This slide carries a soldering head down 225 mm. Datum: foot of the fixed plate's front face; y back, z up; slide at its top position.

Four rail blocks have their faces at y -10, centred on x ±15.5, z 242 and 285, with M3 threads, 3 mm deep, on 15 (x) by 10 (z). A 12 mm ball screw runs at x 0, y -36. Its nut block, z 252 to 286, bolts to a face at y -20 with M4 screws at x ±17.5, z 258 and 268.

The head's housing has its back at y -44, z 85 to 121. It has M4 threads at x ±15.5, z 93 and 113, and 4 mm dowels at z 103. Head and tooling weigh 42 N at y -107, and the tip is at z -40. It should bend no more than 0.02 mm there.

A 5 mm stop pin sits at x 0, z 272. A home switch looks at the rear face at z 295. The cover's inside is x ±30 up to z 264, and x ±28 above. 300 a year.

Bending decides this part, because the tip hangs far below the lower blocks. A plain 10 mm plate, 54 mm wide, has a second moment of 4,500 mm⁴. Bent by 42 N at 92 mm over the 121 mm between housing and lower blocks, it would move the tip by 0.33 mm.

Two ribs, 8 mm thick and 24 deep, stand over the rails and raise it to about 88,000 mm⁴. They bring its neutral axis 7 mm forward, so the lever shrinks to 85 mm. Bending of this length then moves the tip 0.016 mm. Above the ribs, the plain plate carries the moment on to the upper blocks, 35 mm further up. It falls there from about 3,300 N mm to nothing, and moves the tip by up to 0.028 mm more. So in 6061 the slide bends about 0.04 mm at the tip and misses the 0.02 mm; give in the blocks comes on top. It must be milled from steel, which is three times as stiff: the same shape then bends 0.015 mm, and weighs 0.9 kg more. The ribs also fill the distance to the housing, and the ball screw runs between them with 5.5 mm of air each side. They end at z 250, just under the nut block.

I mill plate and ribs from one bar, so no joint can give. The block screws are counterbored from the front, close beside the ribs. The housing's screws go in from the rear, right through the ribs, and reamed holes in the ribs' fronts take the dowels. The plate reaches z 299 to cover the home switch.

CAD program (CadQuery, mm):

```python
"""Ram. Rides on four blocks and slides down out of the cover; the head's housing is bolted to its ribs"""

import cadquery as cq


def pm(half, middle=0):
    """Two places, one each side of a middle."""
    return middle - half, middle + half


CLEAR = {2.5: 2.9, 3: 3.4, 4: 4.5, 5: 5.5, 6: 6.6}
SINK = {2.5: 5, 3: 6, 4: 8}  # counterbores for ISO 4762 heads
LEAD_IN = 0.3
PRESS = 0.02  # seats that hold a pin or a ring are finished this much under size
Z_RAIL_X = 15.5
MGN9_H = 10
Z_BLOCKS = (242, 285)
LUG_Z = 272
LUG_D = 5
RAM_BACK, RAM_FRONT, RAM_HALF, RAM_LOW, RAM_TOP, RAM_SUNK = -MGN9_H, -20, 27, 85, 299, 4.8
RAM_RIB_T, RAM_RIB_FRONT, RAM_RIB_TOP = 8, -44, 250  # a rib stands over each rail, and the ball screw runs between them
RAM_SCREWS = [(x, z) for rail in pm(Z_RAIL_X) for block in Z_BLOCKS for x in pm(7.5, rail) for z in pm(5, block)]
NUT_SEAT = 286
NUT_BLOCK_SCREWS = [(x, NUT_SEAT + z) for x in pm(17.5) for z in (-28, -18)]
R_H = 36
R_SCREW_SUNK = 8
RAM_DOWELS = [(x, RAM_LOW + R_H / 2) for x in pm(Z_RAIL_X)]

thick = RAM_BACK - RAM_FRONT
front = cq.Workplane("XZ", origin=(0, RAM_FRONT, 0))
rib_front = cq.Workplane("XZ", origin=(0, RAM_RIB_FRONT, 0))
back = cq.Workplane("ZX", origin=(0, RAM_BACK, 0))  # points on it are (z, x)

plate = (
    front.center(0, (RAM_LOW + RAM_TOP) / 2)
    .rect(2 * RAM_HALF, RAM_TOP - RAM_LOW)
    .extrude(-thick)
    .edges("|Y")
    .fillet(2)
)
ribs = (
    front.pushPoints([(x, (RAM_LOW + RAM_RIB_TOP) / 2) for x in pm(Z_RAIL_X)])
    .rect(RAM_RIB_T, RAM_RIB_TOP - RAM_LOW)
    .extrude(RAM_FRONT - RAM_RIB_FRONT)
)

result = (
    plate.union(ribs)
    .copyWorkplane(front)
    .pushPoints(RAM_SCREWS)
    .cboreHole(CLEAR[3], SINK[3], RAM_SUNK, thick)
    .copyWorkplane(front)
    .pushPoints(NUT_BLOCK_SCREWS)
    .hole(4, thick)
    .copyWorkplane(back)
    .pushPoints([(RAM_LOW + z, x) for x in pm(Z_RAIL_X) for z in pm(10, R_H / 2)])
    .cboreHole(CLEAR[4], SINK[4], R_SCREW_SUNK, RAM_BACK - RAM_RIB_FRONT)
    .copyWorkplane(rib_front)
    .pushPoints(RAM_DOWELS)
    .cskHole(4, 4 + 2 * LEAD_IN, 90, 8)
    .copyWorkplane(back)
    .pushPoints([(LUG_Z, 0)])
    .cskHole(LUG_D - PRESS, LUG_D - PRESS + 2 * LEAD_IN, 90, thick)
)
```
